This conductor joins a panel's two neutral plates to the feeder's neutral lug, and carries up to 225 A. Datum: midway between the plates' bolts, at the conductor's underside.

Both plates and the lug bear at z = 6. The plates are held by 1/4-20 clinch bolts at x = ±105, pressed in from below, with heads 11.7 mm wide and 2 mm high. Insulating floors lie right under them, over earthed rails, and must stay whole. Slots in the plates' insulators, from x = ±82 outward, are 35.6 mm wide.

The lug covers y = 65 to 109. Its bolt, at y = 99.5, takes a steel clinch nut with an 8.75 mm shank; its underside has a recess at y = 77.5, 8.5 mm wide and 3.5 mm deep. Walls stand beside it at x = ±25.5 and beyond it at y = 109.6. A 4.83 mm screw holds the conductor down at y = 56. Indoors; 4,000 a year.

Three connection points, two on a line and one 99.5 mm above it, suggest a T. I blank it in one piece from 6 mm aluminium, so there is no joint where the tongue meets the crossbar. Tin keeps oxide out of the bolted contacts.

Both arms are 35 mm wide, which passes the 35.6 mm slots. The full section carries 225 / 210 = 1.07 A/mm². The weakest place on the way from the lug is the hold-down hole: 225 / 172 = 1.31 A/mm².

The crossbar is 240 mm long, 15 mm past each bolt. The bolt heads are sunk into seats 12 mm wide and 2.2 mm deep, so nothing stands out below and the floors over the earthed rails need no pockets.

A dimple 8 mm wide and 2.5 mm high enters the lug's recess, and stops a stiff cable from turning the lug about its one bolt. The hold-down hole is 6.4 mm. It leaves 0.8 mm round its screw, because the plates' bolts already fix the strap's place.

The part in build123d (millimetres):

```python
"""Neutral strap. Joins the two neutral plates. Its tongue carries the neutral lug, in line with the main lugs."""

from build123d import *

UP = (Align.CENTER, Align.CENTER, Align.MIN)
DOWN = (Align.CENTER, Align.CENTER, Align.MAX)
QUARTER_20 = (6.35, 1.27)
CLINCH_SHANK = (8.75, 1.4)
BOX_L = 965
BOX_T = 1.5
RAIL_SCREW_X = 105
BUS_W = 35
BUS_T = 6
BUS_LOOSE_HOLE = 6.4
LUG_TANG = 19
LUG_BODY = 25
MAINS_GUTTER = 254
LUG_MOUTH_Y = BOX_T - BOX_L / 2 + MAINS_GUTTER
LUG_Y = LUG_MOUTH_Y + LUG_BODY + LUG_TANG / 2
LUG_SCREW_Y = -(LUG_TANG + LUG_BODY) / 2
DIMPLE_D = 8
DIMPLE_H = 2.5
BUS_TAIL = 18  # under the cable, for the anchor screw
MAINS_SCREW_Y = LUG_MOUTH_Y - BUS_TAIL / 2
NEUTRAL_Y = -292
NEUTRAL_LUG_X = RAIL_SCREW_X
TONGUE_L = LUG_Y + LUG_TANG / 2 - NEUTRAL_Y  # of the strap, up between the bus bars
NEUTRAL_PLATE_R = 3
STRAP_L = 240
STRAP_BOLT_SEAT = (12, 2.2)  # the heads of its pressed-in bolts are sunk, so that the floors over the rails stay whole


def level(z, sign=1):
    return Plane((0, 0, z), x_dir=(1, 0, 0), z_dir=(0, 0, sign))


def outline(r, *areas):
    """These rectangles (two x, two y) as one sketch, with round corners."""
    with BuildSketch() as plan:
        for xs, ys in areas:
            with Locations((sum(xs) / 2, sum(ys) / 2)):
                Rectangle(abs(xs[1] - xs[0]), abs(ys[1] - ys[0]))
        fillet(plan.vertices(), r)
    return plan.sketch


def span(size, middle=0):
    return middle - size / 2, middle + size / 2


def holes(places, d, deep):
    """Plain holes, down from these places."""
    with Locations(*places):
        Cylinder(d / 2, deep, align=DOWN, mode=Mode.SUBTRACT)


def dimples(places):
    """Half-sheared from below, at these places of a bar's underside. Each keeps a lug from turning."""
    with Locations(*places), Locations((0, 0, BUS_T)):
        Cylinder(DIMPLE_D / 2, DIMPLE_H, align=UP)
    with Locations(*places):
        Cylinder(DIMPLE_D / 2, DIMPLE_H, align=UP, mode=Mode.SUBTRACT)


with BuildPart() as strap:
    extrude(outline(NEUTRAL_PLATE_R, (span(STRAP_L), span(BUS_W)), (span(BUS_W), (0, TONGUE_L))), BUS_T)
    holes([(0, LUG_Y - NEUTRAL_Y, BUS_T)], CLINCH_SHANK[0], BUS_T)
    with Locations(level(0, -1)), GridLocations(2 * NEUTRAL_LUG_X, 0, 2, 1):
        CounterBoreHole(QUARTER_20[0] / 2, STRAP_BOLT_SEAT[0] / 2, STRAP_BOLT_SEAT[1], BUS_T)
    holes([(0, MAINS_SCREW_Y - NEUTRAL_Y, BUS_T)], BUS_LOOSE_HOLE, BUS_T)
    dimples([(0, LUG_Y + LUG_SCREW_Y - NEUTRAL_Y, 0)])

result = strap.part
```
